When a small quadcopter flies into a wall, its pouch battery slides forward against the front of its box. The battery is 27 mm long, give or take a few tenths, and weighs 6.8 g; take 5 N as the worst push. Between its front end and the box's flat front wall there is a gap of 2.3 mm. The battery's end is flat over a width of 18 mm and a height of 5 mm, and rounded beyond that. The flat begins 1 mm above the box's floor. From 5.4 mm above the floor upward, the edge of the aircraft's lower shell stands in the gap, 1.1 mm in front of the battery. Fill the gap so that the battery neither rattles nor gets dented. One is needed in each aircraft, 100,000 a year.

A dent comes from a push on a small spot, so the pad is as wide as the flat end of the pouch and nearly fills the height under the shell's edge. Standing on the box's floor, it covers the lower 4 mm of the flat, 18 x 4 mm. Over those 72 mm² the 5 N come to about 69 kPa. The foam must bear that before it is squeezed to 1.2 mm, where the pouch would meet the shell's edge: order a grade that takes at least 70 kPa at 60% compression.

Foam suits the varying length of the battery. At 3 mm thick in a 2.3 mm gap it is squeezed by 0.7 mm, so it still touches both sides when a battery is a few tenths short, and gives way when one is long.

The pad is a plain block, die cut from sheet with 0.5 mm corners. It is stuck to the box's wall, where it stays when the battery is changed.

CAD program (build123d, mm):

```python
"""Nose pad."""

from build123d import *

NOSE_PAD, FOAM_R = (18, 5, 3), 0.5                       # between the pouch and the box's flat front wall
size = NOSE_PAD
rim = 0

with BuildPart() as pad:
    with BuildSketch():
        RectangleRounded(*size[:2], FOAM_R)
        if rim:
            RectangleRounded(size[0] - 2 * rim, size[1] - 2 * rim, FOAM_R, mode=Mode.SUBTRACT)
    extrude(amount=size[2])

result = pad.part
```
